A depth camera looks out through the front shell of a reception robot. We want a neat surround that hides the shell's cut edge and holds the camera's dark window.

Take the centre of the shell's opening as datum. The shell there is an upright cylinder of 189 mm outer radius, 3 mm thick. The opening is 64 mm wide and 17 mm high, with round ends, and its edge may look rough. At the middle, the shell's upper edge is 11.8 mm above the datum, and a raised trim strip ends 12 mm below it. The window is 62 × 16 mm, also round-ended, and 1 mm thick. The camera sits right behind the shell and needs a clear view at least 55 mm wide and 12 mm high.

It carries no load beyond fingers and cleaning cloths, but it is at hand height and in plain sight, so it must match the painted parts round it. One a robot, 200 a year.

A flat window on a round body needs a part that is flat in front and curved behind. I sinter it from PA12, where that curve costs nothing, then smooth and paint it. At 200 small pieces a year a mould wouldn't pay.

The face is 72 × 23 mm with round ends. It covers the cut edge by 4 mm at the ends and 3 mm above and below. That leaves 0.3 mm to the shell's upper edge and 0.5 mm to the trim strip. It stands 2 mm proud of the shell in the middle, and its outer edge is rounded by 1.2 mm for fingers and cloths. The back follows the shell at 189.2 mm radius, which leaves 0.2 mm for adhesive.

A spigot of 63.5 × 16.5 mm sets the part's height in the opening, with 0.25 mm a side.

The window lies flush in a pocket 1 mm deep, 0.3 mm larger all round. Behind it the opening narrows to 59 × 14 mm. This ledge backs the window and clears the camera's view. The pocket is no deeper than the window, so the adhesive that holds it goes in the gap round its edge, not on the ledge.

The part in CadQuery (millimetres):

```python
"""Camera bezel, drawn where it sits on the robot, which faces -y.

The origin is on the body's axis at floor level, with z up; the centre of the shell's opening is at (0, -189, 497).
"""

import cadquery as cq

BODY_R = 189
CAMERA_Z = 497
BEZEL = (72, 23)
WINDOW = (62, 16)
CAMERA_HOLE = (64, 17)
CAMERA_SLOT = (59, 14)  # behind the window
FAR = 600

BEZEL_Y = -BODY_R - 2

front = cq.Workplane("XZ", origin=(0, BEZEL_Y, CAMERA_Z))

body = cq.Workplane("XY").circle(BODY_R + 0.2).extrude(FAR)
spigot = (
    front.workplane(offset=-1)
    .slot2D(CAMERA_HOLE[0] - 0.5, CAMERA_HOLE[1] - 0.5)
    .extrude(-4)
)
window = front.slot2D(WINDOW[0] + 0.6, WINDOW[1] + 0.6).extrude(-1)
camera_slot = front.slot2D(*CAMERA_SLOT).extrude(-10)

bezel = (
    front.slot2D(*BEZEL)
    .extrude(-10)
    .faces("<Y")
    .edges()
    .fillet(1.2)
    .cut(body)
    .union(spigot)  # spigot in the shell
    .cut(window)
    .cut(camera_slot)
)

result = bezel
```
